- Holds a small light board under the top of a flooded hull while it is potted in resin, and afterwards.
- Datum: the board's centre; the hull's inner face lies above it and is nearly flat.
- Board: 39 x 25 x 1.6 mm, with 2 mm corners.
- Leads, all 3 mm thick: one from the starboard side, two from the fore side at x ±12, three from the aft side at x -12, 0 and +12.
- Room in the foam round it: 76 mm across and 15 mm down from the hull's inner face.
- The board gives off up to 1.4 W.
- Sea water at up to 4 bar, so no air may stay inside.
- 2 a year.

Since resin does the sealing, the box is only a mould that stays on. It is a tray of 44 x 30 mm and 12 mm high, open at the top. The rim is trimmed to the hull's curve and bonded to it.

Inside its 2 mm walls a ledge carries the board's corners, 3 mm above the outer floor, with 0.5 mm of play all round. It runs only 6 mm along each wall at the four corners. All else is 1 mm deeper, down to the 2 mm floor, so that resin can fill the room under the board and leave no air for the sea to crush. On an unbroken ledge the board, which has no holes, would lie all round and shut in 37 x 23 x 1 mm of air, about 0.85 ml. With the board clear of both long walls, the box is tilted and filled from its lower long side, so that the air leaves by the other; then it is laid level and topped up. Solid resin also leads the 1.4 W away.

Six 3.4 mm holes, 6 mm above the underside, let the 3 mm leads in at the board's upper face. Their play is small enough to be stopped while the resin sets. It is printed solid in ASA, on its floor, with no support.

CAD program (FreeCAD, mm):

```python
"""Junction box. The light board is potted in it.

The origin is the middle of the box's underside, 3.8 mm below the board's centre; z points up, +x to port and -y to the bow.
"""

import math
import FreeCAD as App
import Part
from FreeCAD import Vector

WALL = 4
SEAM = 72
HALF_WIDTH, CROWN, FULLNESS = 145, 152, 2.8  # the hull's section, constant along the box
DRAFT = 3  # degrees of the sides
BOND = 0.15
BOX, BOX_WALL, BOX_LEDGE, BOX_HOLE_Z = (44, 30, 12), 2, 3, 142
BOX_SEAT = 6  # length of the ledge along each wall, at the corners
LIGHT_LEADS = [(12, -9), (-12, -9), (12, 9), (-12, 9), (0, 9)]


def skin(angle):
    """A point of the deck's outer skin: angle 0 is the port seam, 90 the crown."""
    c, s = math.cos(math.radians(angle)), math.sin(math.radians(angle))
    reach = (abs(c) ** FULLNESS + s ** FULLNESS) ** (-1 / FULLNESS)
    rise, draft = (CROWN - SEAM) * reach * s, math.tan(math.radians(DRAFT))
    return Vector((HALF_WIDTH - rise * draft) * reach * c, 0, SEAM + rise)


def outward(angle):
    around = skin(angle + 0.01) - skin(angle - 0.01)
    return Vector(0, 1, 0).cross(around).normalize()


def under_skin(angle, depth):
    return skin(angle) - outward(angle) * depth


def beyond(place, depth):
    """All that lies above the deck's inside over the box, depth under the skin."""
    start = Vector(0, -BOX[1], 0) - place
    points = [under_skin(angle, depth) + start for angle in range(50, 131, 8)]
    curve = Part.BSplineCurve()
    curve.interpolate(points)
    up = Vector(0, 0, 40)
    rest = Part.makePolygon([points[-1], points[-1] + up, points[0] + up, points[0]])
    outline = Part.Wire([curve.toShape(), *rest.Edges])
    return Part.Face(outline).extrude(Vector(0, 2 * BOX[1], 0))


def round_block(size, z, height):
    """A rectangle with round corners, from z upward."""
    width, length, radius = size
    block = Part.makeBox(width, length, height, Vector(-width / 2, -length / 2, z))
    return block.makeFillet(radius, [e for e in block.Edges if e.BoundBox.ZLength > height / 2])


def sunk(places, d, depth):
    """Holes that go down from each place."""
    return [Part.makeCylinder(d / 2, depth, point, direction) for point, direction in places]


BOX_PLACE = Vector(0, 0, CROWN - WALL - BOX[2])

z = BOX_HOLE_Z - BOX_PLACE.z
box = round_block((*BOX[:2], 4), 0, BOX[2])
for inset, floor in ((BOX_WALL, BOX_LEDGE), (BOX_WALL + 1.5, BOX_WALL)):
    box = box.cut(round_block((BOX[0] - 2 * inset, BOX[1] - 2 * inset, 2), floor, BOX[2]))

# gaps in the ledge let the resin in under the board, and the air out
for width, length in ((BOX[0] - 2 * (BOX_WALL + BOX_SEAT), BOX[1] - 2 * BOX_WALL),
                      (BOX[0] - 2 * BOX_WALL, BOX[1] - 2 * (BOX_WALL + BOX_SEAT))):
    box = box.cut(Part.makeBox(width, length, BOX_LEDGE - BOX_WALL, Vector(-width / 2, -length / 2, BOX_WALL)))
box = box.removeSplitter()

box = box.cut(beyond(BOX_PLACE, WALL + BOND))

holes = [(Vector(x, math.copysign(BOX[1] / 2, y), z), Vector(0, -math.copysign(1, y), 0)) for x, y in LIGHT_LEADS]
for hole in sunk(holes + [(Vector(-BOX[0] / 2, 0, z), Vector(1, 0, 0))], 3.4, BOX_WALL + 1):
    box = box.cut(hole)

result = box.removeSplitter()
Part.show(result)
```
